- Ties together the tops of four posts in a robot's frame, and carries its neck and the weight of its outer shell. One is made a year.
- Datum: the middle between the posts, on their top ends; y points to the back.
- Posts: 20 mm square, centred at x ±120, y ±120 mm, each with an M5 thread in its end.
- The shell's roof, 1.9 mm thick, lies flat on top. Nothing may stand proud there.
- Neck: centred at y = −14 mm. A 26.6 mm spigot reaches 7 mm down from the roof's top face. Three M4 screws on a 48 mm circle, the first at 30°, come from above; nobody can hold nuts below.
- Load: 50 N sideways on the head, 132 mm above the roof.

The roof has to lie flat, so the post screws must be countersunk. An M5 countersink 11.4 mm wide over a 5.5 mm hole is about 3 mm deep. That settles the thickness: 4.76 mm aluminium takes it with metal to spare, where 1.9 mm sheet could not.

A 280 mm square covers the posts' outer faces, at 130 mm, with 10 mm over. Corners have a 15 mm radius. The plate is laser-cut and stays flat; only the countersinks follow.

The neck's spigot gets a 27 mm hole. Three 5.4 mm holes take self-clinching M4 nuts, pressed in beforehand, so the neck is screwed on from above alone.

The push on the head gives 50 × 0.132 = 6.6 N m. Across the neck hole the section is 253 × 4.76²/6 = 955 mm³, so the nominal stress is 7 MPa. The stiff square also keeps the four tall posts from moving apart.

The model, in OpenSCAD:

```openscad
// Head plate. Ties the posts together and carries the neck.

$fn = 96;

THICK = 4.76;
CLEAR_5 = 5.5;  // M5 clearance hole
CLINCH_4 = 5.4;  // M4 self-clinching nut: shank
DOOR_R = 15;
POST_AT = 120;
HEAD_PLATE_W = 280;
SINK_D = 11.4;
NECK_Y = -14;
FOOT_PCD = 48;
SPIGOT_HOLE = 27;
eps = 0.01;

function both(size) = [size, -size];

function corners(width, length) =
    [for (x = both(width / 2), y = both(length / 2)) [x, y]];

POSTS = corners(2 * POST_AT, 2 * POST_AT);

module rounded_square(width, r) {
    offset(r = r)
        square(width - 2 * r, center = true);
}

module neck_holes(screw_hole) {
    translate([0, NECK_Y]) {
        circle(d = SPIGOT_HOLE);
        for (a = [30, 150, 270])
            translate(FOOT_PCD / 2 * [cos(a), sin(a)])
                circle(d = screw_hole);
    }
}

// 90 degree countersunk through hole, with its mouth at z = THICK
module countersunk_hole(hole_d, sink_d) {
    sink_depth = (sink_d - hole_d) / 2;
    translate([0, 0, -eps])
        cylinder(d = hole_d, h = THICK + 2 * eps);
    translate([0, 0, THICK - sink_depth])
        cylinder(r1 = hole_d / 2, r2 = sink_d / 2 + eps, h = sink_depth + eps);
}

difference() {
    linear_extrude(height = THICK)
        difference() {
            rounded_square(HEAD_PLATE_W, DOOR_R);
            neck_holes(CLINCH_4);
        }
    for (p = POSTS)
        translate(p)
            countersunk_hole(CLEAR_5, SINK_D);
}
```
